This is a robot finger's first piece: it swings sideways in the palm and carries the knuckle. Datum: centre of the swing axis; x toward the fingertip, y palmward, z thumbward (mm).

- Palm: 4 mm pin along y, two bearings of 4 × 10 × 3, shoulders at y ±5.1. Swing ±30°.
- Knuckle: the next link's end, radius 6, rolls on yours, centred at x 28, from −20° to 110°. A 0.8 thick link joins 2.5 mm pins at both centres.
- Six 0.5 mm tendons arrive at x −7: z ±5.5 swing this piece, ±3.3 end beyond the knuckle, ±1.1 pass on to the next joint.
- Four aramid ligaments, 0.7 thick, come back from the knuckle at z ±4.3, on both faces, and must be anchored here.
- Neighbouring fingers leave 14 mm of width.

Tendons pull up to 167 N. The fingertip takes 5 N from any side, 138 mm from the swing axis. 160 a year.

Four tendons must pass the swing pin without being pulled by the swing more than necessary. They run close beside it, two on each side, through a flat way 1.2 mm high in the middle of the piece. The bearings sit above and below that way, flush with both faces, which sets their centres as far apart as 10 mm allows: 7 mm. The fingertip load then puts 5 × 138 / 7 = 99 N on each, in opposite directions. The tendons that hold a straight finger against it press each bearing toward the wrist with a little over 100 N more. On one bearing the two add up, to as much as 210 N; it is rated 270 N at rest.

The swing tendons lie in a groove round the boss, at a radius of 6.25 mm. At 167 N they give 1.04 N m before friction, against 0.69 N m needed.

Past the boss the body narrows to 8.4 mm and then swells into the knuckle's roller. M2 screws in this lower part clamp the ligaments under their heads.

The curved inner ways call for resin printing, upright so that they drain. Bearing seats are then milled and pin holes reamed.

The model, in build123d:

```python
"""Finger base. Swings in the palm on two bearings, and carries the knuckle's first roller."""

import math
from build123d import *

DRUM_R = 2.75
SPOOL_BEARING = (3, 7, 2)
CHANNEL_R = 10
LINK_W, LINK_T, GAP = 12, 10, 0.3
KNUCKLE_R, ROLLER_R, RUN_OUT = 6, 5, 9  # rollers, and the radius at which their slots are clear of them
LIGAMENT_Z, GROOVE_W, GROOVE_DEPTH = 4.3, 1.4, 1.1
SLOT_W, SLIT_W, SWING = 1.2, 0.8, (-10, 65)  # a roller's middle slot, the slit on each side for cords that pass, and the joint link's swing
PIN_D = 2.5
PIN_L = 8
GUIDE_L = 6
END_PLAY = 0.1
JOINT_EYE = 4.3
JOINT_WAIST = 2
LEVER = {KNUCKLE_R: 5.15, ROLLER_R: 4.35}  # of an extensor in its groove. The flexor's is the same on average, so that the pair keeps its length within 0.25
GUIDE_AT, PASS_AT = {KNUCKLE_R: (-4.2, 3.6), ROLLER_R: (-4.2, 2.8)}, (-5.2, -0.4)  # steel pins behind a roller: for its flexor, and for tendons that pass
KEEL_R = 1.75
BACK_FLOOR = 3.4
BACK_ROOF = 1.2
HUB_R = 2.7
LIP_R = 4
BOSS_R, SPREAD_DRUM, SPREAD_KNOT = 6.5, 6, (8.5, 4.3)  # round a finger's pivot
THROAT, THROAT_T, THROAT_BEND = ((-8, 10), (0.5, 2.8), (7, 2.8)), 1.2, 8.6  # four tendons pass that pivot in a flat way: its edge in x and z
RIDGE = ((14, 1.6, 1.4, 5), (21, 1.8, 1.2, 6), (23.5, 2.7, 1.3, 6.4), (26.5, 3.2, 2.4, 5.7))  # on a finger base: x, half width at its foot and at its crest, height
BASE_L = 28
BASE_SEAM = 14
ANCHOR_X = 18.5
ANCHOR_Y = 4.2
ANCHOR_Z = 4
JOINT_DRUM = 5.4
LARGE = (4, 8, 3)  # the thumb's ball bearings, MR84: bore, outside, width
SPREAD_BEARING = (4, 10, 3)  # the fingers', MR104: rated 270 N at rest, and asked 210 N by 0.5 kg on a straight finger
CORD_D = 0.5
BORE_D, EYE_D, KNOT_D, PILOT_M2, LEAD_IN = 1.1, 0.8, 2.2, 1.6, 0.3  # a cord's long way, the eye that stops its knot, and the knot's pocket
CORD_R, JOINT_ARM, SPREAD_ARM, HUB_ARM, SLEEVE_ARM, PIN_ARM, KEEL_ARM, LIP_ARM = (r + CORD_D / 2 for r in (DRUM_R, JOINT_DRUM, SPREAD_DRUM, HUB_R, LARGE[0] / 2, PIN_D / 2, KEEL_R, LIP_R))
TRACK, MID_SWING = (SLOT_W + SLIT_W) / 2, sum(SWING) / 2
PIN_HOLE = PIN_D + 0.03
SPINDLE_SEAT, HOLDER_SEAT, LARGE_SEAT, SPREAD_SEAT = (d + 0.02 for d in (*SPOOL_BEARING[:2], LARGE[1], SPREAD_BEARING[1]))  # with play for adhesive: a press fit would craze the resin
LOW = (Align.CENTER, Align.CENTER, Align.MIN)
HIGH = (Align.CENTER, Align.CENTER, Align.MAX)
SIDES = (1, -1)


def polar(r, angle):
    return r * math.cos(math.radians(angle)), r * math.sin(math.radians(angle))


def rod(start, end, d):
    way = Vector(end) - Vector(start)
    return Solid.make_cylinder(d / 2, way.length, Plane(origin=start, z_dir=way))


def block(x, y, z):
    """A box between three pairs of bounds."""
    return Solid.make_box(x[1] - x[0], y[1] - y[0], z[1] - z[0], Plane((x[0], y[0], z[0])))


def bends(corners, r):
    """Each inner corner of a way with bends of radius r: its place, how far its bend reaches, and the headings before and after."""
    points = [Vector(p) for p in corners]
    headings = [(b - a).normalized() for a, b in zip(points, points[1:])]
    return [(p, r * math.tan(math.radians(u.get_angle(v)) / 2), u, v) for p, u, v in zip(points[1:], headings, headings[1:])]


def duct(corners, d, r):
    """A round way for a cord or tube, with bends of radius r."""
    with BuildLine() as path:
        last = corners[0]
        for p, reach, before, after in bends(corners, r):
            Line(last, p - before * reach)
            TangentArc(p - before * reach, last := p + after * reach, tangent=before)
        Line(last, corners[-1])
    with BuildPart() as way_through:
        with BuildSketch(Plane(origin=corners[0], z_dir=Vector(corners[1]) - Vector(corners[0]))):
            Circle(d / 2)
        sweep(path=path.wire())
    return way_through.part


def meets(point, r, turn):
    """The angle at which a cord from this point meets a drum at the origin, to go round it anticlockwise (1) or clockwise (-1)."""
    return math.degrees(math.atan2(point[1], point[0]) + turn * math.acos(r / math.hypot(*point)))


def tangent(first, second):
    """The ends of a cord's straight run between two round guides. A guide is x, y, z and the cord's radius on it: negative if the cord goes clockwise, 0 at a knot."""
    dx, dy, _, dr = (b - a for a, b in zip(first, second))
    heading = math.degrees(math.atan2(dy, dx) - math.asin(dr / math.hypot(dx, dy)))
    return [Vector(x, y, z) + Vector(polar(r, heading - 90)) for x, y, z, r in (first, second)]


def own_guide(r, side, x=0):
    """What a joint's own tendon meets in its first roller, at x: the flexor (1) goes under a pin, the extensor (-1) round the roller's back."""
    return (x + GUIDE_AT[r][0], GUIDE_AT[r][1], 0, PIN_ARM) if side > 0 else (x, 0, 0, LEVER[r])


def pass_guides(side, x=0):
    """The next joint's tendons go under a pin, over the first roller's pin and under the second's, so that this joint doesn't pull them."""
    z = side * TRACK
    return (x + PASS_AT[0], PASS_AT[1], z, PIN_ARM), (x, 0, z, -PIN_ARM), (0, 0, z, PIN_ARM)


def far_guide(kind, side, r, x):
    """What a tendon meets at the knuckle."""
    return own_guide(r, side, x) if kind == "knuckle" else pass_guides(side, x)[0]


def bore(first, second, d=BORE_D):
    """The ends of a run's bore, which lies flush with a printed guide, so that the cord meets no step."""
    return tangent(*[(x, y, z, r + math.copysign((d - CORD_D) / 2 - 0.03, r) * (abs(r) > PIN_ARM)) for x, y, z, r in (first, second)])


def base_way(kind, side, run=tangent):
    """Corners of a tendon in the finger base, from the throat to the knuckle."""
    y, z = side * CORD_D / 2, (-side if kind == "knuckle" else side) * SLEEVE_ARM
    return [Vector(THROAT[-1][0] - 0.5, y, z), *run((THROAT_BEND, y, z, 0), far_guide(kind, side, KNUCKLE_R, BASE_L))]


def grooved(outline, floor):
    """A link's body, with a groove for the ligaments along each edge."""
    with BuildPart() as body:
        extrude(outline, LINK_W / 2, both=True)
        with Locations((0, 0, LIGAMENT_Z), (0, 0, -LIGAMENT_Z)):
            Box(200, 50, GROOVE_W, mode=Mode.SUBTRACT)
        extrude(floor, LINK_W / 2, both=True)
    return body.part


def fork(r, reach, passed=False):
    """What is cut from a roller that faces +x: the extensor's groove, which begins so far behind it, the joint link's slot, and the slits for tendons that pass."""
    with BuildPart() as cut:
        with BuildSketch():
            Polygon((0, 0), (0, -BACK_FLOOR), (-reach, -BACK_FLOOR), (-reach, -RUN_OUT), (RUN_OUT, -RUN_OUT), (RUN_OUT, 0), align=None)
            Circle(LEVER[r] - CORD_D / 2, mode=Mode.SUBTRACT)
            Circle(JOINT_EYE / 2 + GAP)
            Polygon((0, 0), *[polar(RUN_OUT, a) for a in SWING], align=None)
            for angle in SWING:
                Rectangle(RUN_OUT, JOINT_WAIST + 2 * GAP, rotation=angle, align=(Align.MIN, Align.CENTER))
        extrude(amount=SLOT_W / 2, both=True)
        if passed:
            with BuildSketch():
                Polygon((0, 0), polar(RUN_OUT, SWING[0] - 8), polar(RUN_OUT, SWING[1]), align=None)
            extrude(amount=SLOT_W / 2 + SLIT_W, both=True)
    return cut.part


def pin_slit(side, *onward):
    """Room for the passing tendons on one side of a roller's pin, and on to their bores."""
    room = PIN_D / 2 + EYE_D
    with BuildPart() as slit:
        with BuildSketch():
            Polygon((0, 0), polar(RUN_OUT, MID_SWING + 35 * side), polar(room, MID_SWING + 100 * side), *onward, align=None)
        extrude(amount=SLOT_W / 2 + SLIT_W, both=True)
    return slit.part


def pin_hole(x):
    """A joint's pin stops on a web, through which a drift pushes it out again."""
    with BuildPart() as hole:
        for side in SIDES:
            with Locations(Pos(x, 0, 0) * Rot(90 - 90 * side, 0, 0) * Pos(0, 0, LINK_W / 2)):
                Cone(PIN_HOLE / 2, PIN_HOLE / 2 + LEAD_IN, LEAD_IN, align=HIGH)
        for z0, z1, d in ((-LINK_W / 2, PIN_L / 2, PIN_HOLE), (0, LINK_W / 2, BORE_D), (LINK_W / 2 - 0.6, LINK_W / 2, PIN_HOLE)):
            add(rod((x, 0, z0), (x, 0, z1), d))
        with Locations((x, 0, PIN_L / 2)):  # the drill's point
            Cone(PIN_D / 2, BORE_D / 2, 0.4, align=LOW)
    return hole.part


def guide_hole(x, y, side=1):
    """A guide pin goes in from this side, to the floor of its hole."""
    with BuildPart() as hole, Locations(Pos(x, y, side * LINK_W / 2) * Rot(90 - 90 * side, 0, 0)):
        Cylinder(PIN_HOLE / 2, (LINK_W + GUIDE_L) / 2, align=HIGH)
        Cone(PIN_HOLE / 2, PIN_HOLE / 2 + END_PLAY, END_PLAY, align=HIGH)
    return hole.part


def first_roller(x, r, extensor, passed=False):
    """What is cut from the roller at a link's far end. The extensor comes along this run; the flexor leaves its pin through a window."""
    (start, end), (u, v), room = extensor, GUIDE_AT[r], PIN_D / 2 + EYE_D
    opens = start.X + (end.X - start.X) * (BACK_ROOF - r - start.Y) / (end.Y - start.Y)
    cuts = [fork(r, x - opens, passed), block((u, RUN_OUT), (v - room - END_PLAY, RUN_OUT), (-SLOT_W / 2, SLOT_W / 2)), guide_hole(u, v)]
    if passed:
        behind, floor = PASS_AT[0] - 0.5, PASS_AT[1] - room - END_PLAY
        cuts += [pin_slit(1, (u, v - room), (behind, PASS_AT[1]), (behind, floor), (u, floor)), guide_hole(*PASS_AT)]
    return [Pos(x, 0, 0) * cut for cut in cuts] + [pin_hole(x)]


def base_outline(inset=0):
    with BuildSketch() as outline:
        with Locations((BASE_L, 0)):
            Circle(KNUCKLE_R - inset)
        t, crown = ANCHOR_Y, KNUCKLE_R - inset
        with BuildLine():
            Polyline((ANCHOR_X + 2.2, t), (BASE_SEAM, t), (BASE_SEAM, -t), (ANCHOR_X + 2.2, -t))
            for s in SIDES:
                TangentArc((BASE_L, s * crown), (ANCHOR_X + 2.2, s * t), tangent=(-1, 0))
            Line((BASE_L, crown), (BASE_L, -crown))
        make_face()
    return outline.sketch


t, (x, z) = LINK_T / 2, SPREAD_KNOT
cuts = first_roller(BASE_L, KNUCKLE_R, base_way("knuckle", -1, bore)[1:], passed=True)
cuts += [duct(base_way(kind, side, bore), BORE_D, CHANNEL_R) for kind in ("knuckle", "middle joint") for side in SIDES]
u, w = polar(SPREAD_ARM, meets(SPREAD_KNOT, SPREAD_ARM, 1))
for side in SIDES:
    cuts += [rod((u, 0, side * w), (x, 0, side * z), EYE_D), rod((x, 0, side * (z - 0.8)), (x, 0, side * LINK_W), KNOT_D)]
with BuildPart() as base:
    add(grooved(base_outline(), base_outline(GROOVE_DEPTH)))
    with BuildSketch(Plane.XZ):
        Circle(BOSS_R)
        Rectangle(BASE_SEAM + 1.5, LINK_W, align=(Align.MIN, Align.CENTER))
    extrude(amount=t, both=True)
    for x, foot, crest, high in RIDGE:  # rises toward the knuckle, over the tendons
        with BuildSketch(Plane.YZ.offset(x)):
            half = [(-high, crest), (-ANCHOR_Y + 0.2, foot), (ANCHOR_Y - 0.2, foot), (high, crest)]
            Polygon(*[(y, -z) for y, z in half], *reversed(half), align=None)
    loft(ruled=True)
    with Locations((BASE_SEAM - 0.2, t), (BASE_SEAM - 0.2, -t)):
        Box(0.4, 0.6, LINK_W, mode=Mode.SUBTRACT)
    for side in SIDES:
        add([rod((ANCHOR_X, side * ANCHOR_Y, z), (ANCHOR_X, 0, z), PILOT_M2) for z in (ANCHOR_Z, -ANCHOR_Z)], mode=Mode.SUBTRACT)
        with Locations(Pos(0, side * t, 0) * Rot(-90 * side, 0, 0)):  # bearing seat, relieved under the inner ring
            CounterBoreHole(2.7, SPREAD_SEAT / 2, SPREAD_BEARING[2], t)
            Cylinder(SPREAD_SEAT / 2 - 1, SPREAD_BEARING[2] + GAP, align=HIGH, mode=Mode.SUBTRACT)
            Cone(SPREAD_SEAT / 2, SPREAD_SEAT / 2 + LEAD_IN, LEAD_IN, align=HIGH, mode=Mode.SUBTRACT)
    # Groove for the spread tendons
    with BuildSketch(Plane.XZ):
        with Locations((BOSS_R - 1, 0)):
            Rectangle(2 * BOSS_R, 2 * BOSS_R + 2, align=(Align.MAX, Align.CENTER))
        Circle(SPREAD_DRUM, mode=Mode.SUBTRACT)
        floor = [polar(SPREAD_DRUM, meets(SPREAD_KNOT, SPREAD_ARM, 1) - 2), (SPREAD_KNOT[0], SPREAD_KNOT[1] - EYE_D)]
        Polygon(*[(x, -z) for x, z in floor], *reversed(floor), align=None, mode=Mode.SUBTRACT)
    extrude(amount=0.5, both=True, mode=Mode.SUBTRACT)
    with BuildSketch(Plane.XZ) as throat:
        Polygon(*[(x, -z) for x, z in THROAT], *reversed(THROAT), align=None)
        fillet(throat.vertices().group_by(Axis.X)[1], CHANNEL_R)
    extrude(amount=THROAT_T / 2, both=True, mode=Mode.SUBTRACT)
    for cut in cuts:
        add(cut, mode=Mode.SUBTRACT)

result = base.part
```
